At the back of a cast-iron robot base is a window through which fitters reach in to guide the cable harness. It needs a cover.

The window is 116 wide and 66 high, in a flat machined face. Taking its centre as datum, there are four M6 threads at (±70, ±42). Above and below the window 26 mm are free; beyond that come the base's rim and a connector box.

The cover keeps hands and splashes out, and someone may kick it or lean a tool on it. Sealed cables and an oil hose lie behind, and the space drains by itself. It comes off a few times in the robot's life. 400 a year.

Nothing behind this window needs a tight seal, so a flat sheet on a machined face is enough. It needs no bends and no tool of its own: it is laser-cut from DC01, tumbled to take off the sharp edges, and powder-coated against splashes.

The sheet is 160 × 108 mm. It laps the window by 22 mm at the sides and 21 mm above and below, which leaves 5 mm to the rim and to the connector box. The four 6.6 mm holes lie outside the window with metal all round them.

Steel 1.9 mm thick takes a knock better than aluminium of the same gauge, and its weight does not matter on a part that never moves. The corners are rounded to 6 mm.

The model, in build123d:

```python
"""Base cover. The origin is level with the base's underside, 339 below the window's centre; y points up and z out of the machined face."""

import math
from types import SimpleNamespace as Sizes
from build123d import *

CLEAR = {2: 2.4, 3: 3.4, 4: 4.5, 5: 5.5, 6: 6.6, 8: 9, 10: 11, 12: 13.5, 20: 22}
CENTRE = [(0, 0)]


def polar(r, angle):
    return (r * math.cos(math.radians(angle)), r * math.sin(math.radians(angle)))


def corners(x, y, about=(0, 0)):
    return [(about[0] + i * x, about[1] + j * y) for i, j in ((1, 1), (-1, 1), (-1, -1), (1, -1))]


COVER = Sizes(w=160, h=108, t=1.9, z=339, screws=corners(70, 42, (0, 339)), window=(116, 66))
UP = (Align.CENTER, Align.CENTER, Align.MIN)


def boss(plane, d, z0, z1, spots=CENTRE, mode=Mode.ADD, d1=None):
    """Round bosses on a seat, from z0 to z1."""
    with Locations(plane):
        with Locations(*[(x, y, z0) for x, y in spots]):
            if d1:
                Cone(d / 2, d1 / 2, z1 - z0, align=UP, mode=mode)
            else:
                Cylinder(d / 2, z1 - z0, align=UP, mode=mode)


def bore(plane, d, depth, spots=CENTRE, top=0, lead=0):
    """Holes down from a seat, with a lead-in if they take a fit."""
    boss(plane, d, top - depth, top, spots, Mode.SUBTRACT)
    if lead:
        boss(plane, d, top - lead, top, spots, Mode.SUBTRACT, d + 2 * lead)


def wraps(circles):
    """For a band round circles (x, y, r), given counter-clockwise: the angle at which it comes onto each, and how far it lies round it. A negative r presses on its back."""
    normals = [math.degrees(math.atan2(b[1] - a[1], b[0] - a[0]) - math.acos((a[2] - b[2]) / math.dist(a[:2], b[:2]))) for a, b in zip(circles, circles[1:] + circles[:1])]
    return [(normals[k - 1], (normals[k] - normals[k - 1]) % math.copysign(360, c[2])) for k, c in enumerate(circles)]


def wrapped(circles):
    """The face inside such a band."""
    on = lambda c, angle: Vector(c[0], c[1]) + Vector(*polar(c[2], angle))
    edges = []
    for c, after, (come, wrap) in zip(circles, circles[1:] + circles[:1], wraps(circles)):
        edges += [Edge.make_three_point_arc(on(c, come), on(c, come + wrap / 2), on(c, come + wrap)), Edge.make_line(on(c, come + wrap), on(after, come + wrap))]
    return Face(Wire(edges))


def oblong(w, h, r, at=(0, 0)):
    return wrapped([(x, y, r) for x, y in corners(w / 2 - r, h / 2 - r, at)])


def sheet(outline, t, *holes):
    """A flat piece with holes (d, spots)."""
    with BuildPart() as flat_piece:
        extrude(outline, t, (0, 0, 1))
        for d, spots in holes:
            bore(Plane.XY, d, t, spots, top=t)
    return flat_piece.part


result = sheet(oblong(COVER.w, COVER.h, 6, (0, COVER.z)), COVER.t, (CLEAR[6], COVER.screws))
```
